The cables of a moving placement head arrive in a chain that lies on top of the gantry's beam, and the chain's end has to travel with the head's carriage plate. From the plate's top edge and rear face, the chain's middle runs 85 mm behind, and its end connector has its top 159 mm up, with two M4 inserts 28 mm apart across the chain; the head covers the plate's front and rises 138 mm above it, a read head begins 27 mm to the right of the inserts' line, seen from behind, and a fixed tube crosses 192 mm up. At its motor's peak the head reaches about 450 N/11 kg = 41 m/s², at which a chain taken as 0.5 kg with its lines pulls 20 N along the travel; the yearly need is 120.

With the head over the plate's front, the bracket goes on the rear face. An angle with one bend does it: an upright on that face, and an arm that reaches back over the connector.

The upright overlaps the plate by 18 mm, enough for one row of two M4 screws. The strip is 40 mm wide, which leaves 7 mm to the read head. Its top lies 162 mm above the plate's edge, so it passes 30 mm under the fixed tube.

I chose 3 mm 5052-H32, laser cut, bent to a 4 mm inside radius and anodised. The chain pulls 83.5 mm behind the upright and so twists it: 3 x 20 x 83.5/(40 x 3²) = 14 MPa, far below the sheet's shear yield of about 110 MPa.

CAD program (build123d, mm):

```python
"""X chain bracket. x runs along the travel from the carriage plate's middle, and z up from the floor. The plate's rear face lies at y = 73
and looks to -y, which is FRONT here; its top edge lies at z = 1242, and the inserts' line at x = 15."""

from typing import NamedTuple
from build123d import *

RIGHT = (1, 0, 0)
BACK = (0, 1, 0)
FRONT = (0, -1, 0)
UP = (0, 0, 1)
CLEARANCE = {3: 3.4, 4: 4.5, 5: 5.5, 6: 6.6, 8: 9, 10: 11, 16: 17.5}
CAP_HEAD = {3: (5.5, 2.5), 4: (7, 3), 5: (8.5, 4), 6: (10, 5), 8: (13, 6), 10: (16, 8), 16: (24, 14)}  # across, key


class Screws(NamedTuple):
    """A set of like screws: the heads bear at seats and face out, grip is what they clamp, sink the counterbore's depth."""
    d: int
    length: int
    grip: float
    out: tuple
    seats: list
    sink: float = 0
    head: str = "Cap"


class Guide(NamedTuple):
    """Catalogue sizes of a profile rail and its carriage."""
    rail_w: float
    rail_h: float
    waist: float
    screw: int
    sink: float
    high: float
    gap: float
    wide: float
    long: float
    steel: float
    holes: float
    deep: float


def about(half, middle=0):
    return (middle - half, middle + half)


def grid(xs, ys, zs):
    xs, ys, zs = (v if isinstance(v, (list, tuple)) else [v] for v in (xs, ys, zs))
    return [(x, y, z) for x in xs for y in ys for z in zs]


def repeated(screws, offsets):
    return screws._replace(seats=[tuple(Vector(p) + Vector(o)) for o in offsets for p in screws.seats])


def flipped(screws, x=1, y=1):
    return screws._replace(out=(x * screws.out[0], y * screws.out[1], screws.out[2]), seats=[(x * a, y * b, c) for a, b, c in screws.seats])


SHEET = 2
BRIDGE_TOP = 1000
GUIDE_15 = Guide(15, 15, 11, 4, 5.3, 28, 4.3, 34, 61.4, 39.4, 26, 5)
MOTOR_H = 40
SADDLE_Z = (BRIDGE_TOP + MOTOR_H, BRIDGE_TOP + MOTOR_H + 20)
BEAM_Y = 45
BEAM_Z = (SADDLE_Z[1], 1220)
PLATE_Y = (BEAM_Y + GUIDE_15.high, BEAM_Y + GUIDE_15.high + 12)
PLATE_Z = (1058, 1242)
CHAIN_OUT = (23, 48)
CHAIN_R = 75
CHAIN_END = 30
CHAIN_H = 2 * CHAIN_R + CHAIN_OUT[0]
X_CHAIN_Y = -12
BRACKET_T = 3
X_BRACKET_SCREWS = Screws(4, 10, BRACKET_T, FRONT, grid(about(12, CHAIN_END / 2), PLATE_Y[0] - BRACKET_T, PLATE_Z[1] - 9), head="Button")
CONNECTOR_T = 8
CONNECTOR_TOP = CHAIN_H + CONNECTOR_T
CONNECTOR_SCREWS = Screws(4, 10, BRACKET_T, UP, grid(-CHAIN_END / 2, about(14), CONNECTOR_TOP + BRACKET_T), head="Button")  # about the upper run's last pin
BRACKET_W, BRACKET_R, BRACKET_RISE = 40, 4, CONNECTOR_TOP + BRACKET_T / 2
X_CONNECTOR_SCREWS = repeated(flipped(CONNECTOR_SCREWS, -1), grid(0, X_CHAIN_Y, BEAM_Z[1]))
X_BRACKET = [(PLATE_Y[0] - BRACKET_T / 2, PLATE_Z[1] - 18), (PLATE_Y[0] - BRACKET_T / 2, BEAM_Z[1] + BRACKET_RISE, BRACKET_R), (X_CHAIN_Y - CHAIN_OUT[1] / 2, BEAM_Z[1] + BRACKET_RISE)]
CUT = Mode.SUBTRACT
LOW = (Align.CENTER, Align.CENTER, Align.MIN)


def boss(places, way, d, length, mode=Mode.ADD):
    with Locations(*[Plane(p, z_dir=way).location for p in places]):
        Cylinder(d / 2, length, align=LOW, mode=mode)


def drill(places, way, d, depth):
    boss(places, way, d, depth, CUT)


def outline(points):
    """A sketch through (u, v) or (u, v, corner radius)."""
    with BuildSketch() as shape:
        Polygon(*[p[:2] for p in points], align=None)
        for u, v, radius in (p for p in points if len(p) == 3 and p[2]):
            fillet(shape.vertices().sort_by_distance((u, v, 0))[0], radius)
    return shape.sketch


def folded(path, t=SHEET):
    """The section of a bent sheet along its middle line; a third number is a bend's inside radius, which is else t."""
    points = [Vector(*p[:2]) for p in path]
    ways = [(b - a).normalized() for a, b in zip(points, points[1:])]
    faces = {1: [], -1: []}
    for given, point, before, after in zip(path, points, ways[:1] + ways, ways + ways[-1:]):
        mitre = Vector(0, 0, 1).cross(before + after) * (t / 2 / (1 + before.dot(after)))
        turn, radius = before.cross(after).Z, given[2] if len(given) == 3 else t
        for side, face in faces.items():
            corner = point + mitre * side
            face.append((corner.X, corner.Y, 0 if abs(turn) < 1e-6 else radius if turn * side > 0 else radius + t))
    return outline(faces[-1] + faces[1][::-1])


def prism(axis, span, sketch, mode=Mode.ADD):
    """Extrudes a sketch over a span of an axis. Its (u, v) are (y, z) along X, (x, z) along Y and (x, y) along Z."""
    plane, way = {"X": (Plane.YZ, RIGHT), "Y": (Plane.XZ, BACK), "Z": (Plane.XY, UP)}[axis]
    extrude(Pos(Vector(way) * min(span)) * (plane * sketch), abs(span[1] - span[0]), dir=way, mode=mode)


def under(screws, depth):
    return [tuple(Vector(p) - Vector(screws.out) * depth) for p in screws.seats]


def clear(*sets):
    """Clearance holes and counterbores for screws that pass through the part."""
    for s in sets:
        drill(under(s, s.grip), s.out, CLEARANCE[s.d], s.grip)
        if s.sink:
            drill(s.seats, s.out, CAP_HEAD[s.d][0] + 1, s.sink)


with BuildPart() as bracket:
    prism("X", about(BRACKET_W / 2, CHAIN_END / 2), folded(X_BRACKET, BRACKET_T))
    clear(X_BRACKET_SCREWS, X_CONNECTOR_SCREWS)

result = bracket.part
```
